- Closes the underside of a robot's wrist fork, where two toothed belts run.
- Datum: the wrist's bending axis; y runs back toward the forearm.
- Fork's lower face: a machined rim 8 wide. Its outline is a half round of radius 58 about the axis, widening between y 45 and 100 to ±70, and ending square at y 220.
- M3 threads in it at (0, −54), (±54, 0), (±66, 120) and (±66, 190).
- The lowest turning part is 5.5 above that face.
- Spatter and grinding dust from below; no hosing down.
- Comes off to tension the belts.
- 60 pieces a year.

Everything that turns already clears the fork's face by 5.5 mm, so a flat sheet is enough and no dish has to be formed.

The outline follows the fork, 0.5 mm inside it all round, so a small error of position does not leave an edge standing out to catch. At the back it stops 4 mm short of the fork's end.

Seven M3 screws hold it. They sit close to the edge, because the rim beneath is only 8 wide; 1.8 mm of sheet remains outside their 3.4 holes. That will do for a cover that carries nothing.

Aluminium 5052, 2 mm thick, keeps the wrist light and does not melt under spatter. It is laser-cut, tumbled and powder-coated. It lies on the bare machined face without a gasket, which keeps out spatter and coarse dust but would not stop a water jet.

The part in build123d (millimetres):

```python
"""Belt cover."""

import math
from build123d import *

def grid(us, vs):
    return [(u, v) for u in us for v in vs]


def both(*sizes):
    return sorted(way * size for size in sizes for way in (-1, 1))


CLEAR = {3: 3.4, 4: 4.5, 5: 5.5, 6: 6.6, 8: 9, 10: 11, 12: 13.5, 16: 17.5, 20: 22}  # ISO 273, medium
SHEET = 2
FOREARM = 635
FOREARM_Y = (-137, -415)
FORK_END = FOREARM + FOREARM_Y[1]
FORK_HALF = 70
FORK_HUB = 58
FORK_COVER_SCREWS = [(0, -54), *grid(both(54), [0]), *grid(both(66), (120, 190))]
AXES = {"x": Vector(1, 0, 0), "y": Vector(0, 1, 0), "z": Vector(0, 0, 1)}
CUT = Mode.SUBTRACT


def across(axis, level):
    return {"x": Plane.YZ.offset(level), "y": Plane.XZ.offset(-level), "z": Plane.XY.offset(level)}[axis]


def outline(corners):
    """A face through corners (u, v), or (u, v, radius) where they are rounded."""
    spots, turns = [Vector(*c[:2]) for c in corners], []
    for k, (corner, here) in enumerate(zip(corners, spots)):
        back, on = (spots[k - 1] - here).normalized(), (spots[(k + 1) % len(spots)] - here).normalized()
        radius, half = corner[2] if len(corner) > 2 else 0, math.acos(max(-1, back.dot(on))) / 2
        leg = radius / math.tan(half)
        turns.append([here + back * leg, here + (back + on).normalized() * (radius / math.sin(half) - radius), here + on * leg] if radius else [here])
    edges = []
    for turn, following in zip(turns, turns[1:] + turns[:1]):
        edges += [Edge.make_three_point_arc(*turn)] if len(turn) == 3 else []
        edges += [Edge.make_line(turn[-1], following[0])] if (turn[-1] - following[0]).length > 1e-6 else []
    face = Face(Wire(edges))
    return face if face.normal_at().Z > 0 else -face


def prism(axis, corners, start, end, mode=Mode.ADD, taper=0):
    with BuildSketch(across(axis, start)) as sketch:
        add(outline(corners))
    return extrude(sketch.sketch, amount=abs(end - start), dir=AXES[axis] * math.copysign(1, end - start), taper=taper, mode=mode)


def rounds(axis, d, spots, start, end, mode=Mode.ADD):
    with BuildSketch(across(axis, start)) as sketch:
        with Locations(*spots):
            Circle(d / 2)
    return extrude(sketch.sketch, amount=abs(end - start), dir=AXES[axis] * math.copysign(1, end - start), mode=mode)


def holes(axis, d, spots, start, end):
    rounds(axis, d, spots, start, end, CUT)


def fork_plan(inset, end):
    """The fork seen from below: a hub that widens to the motors."""
    half, hub = FORK_HALF - inset, FORK_HUB - inset
    return [(-hub, -hub, hub - 1), (hub, -hub, hub - 1), (hub, 45, 60), (half, 100, 60), (half, end, 8), (-half, end, 8), (-half, 100, 60), (-hub, 45, 60)]


with BuildPart() as cover:
    prism("z", fork_plan(0.5, FORK_END - 4), -SHEET, 0)
    holes("z", CLEAR[3], FORK_COVER_SCREWS, -SHEET, 0)

result = cover.part
```
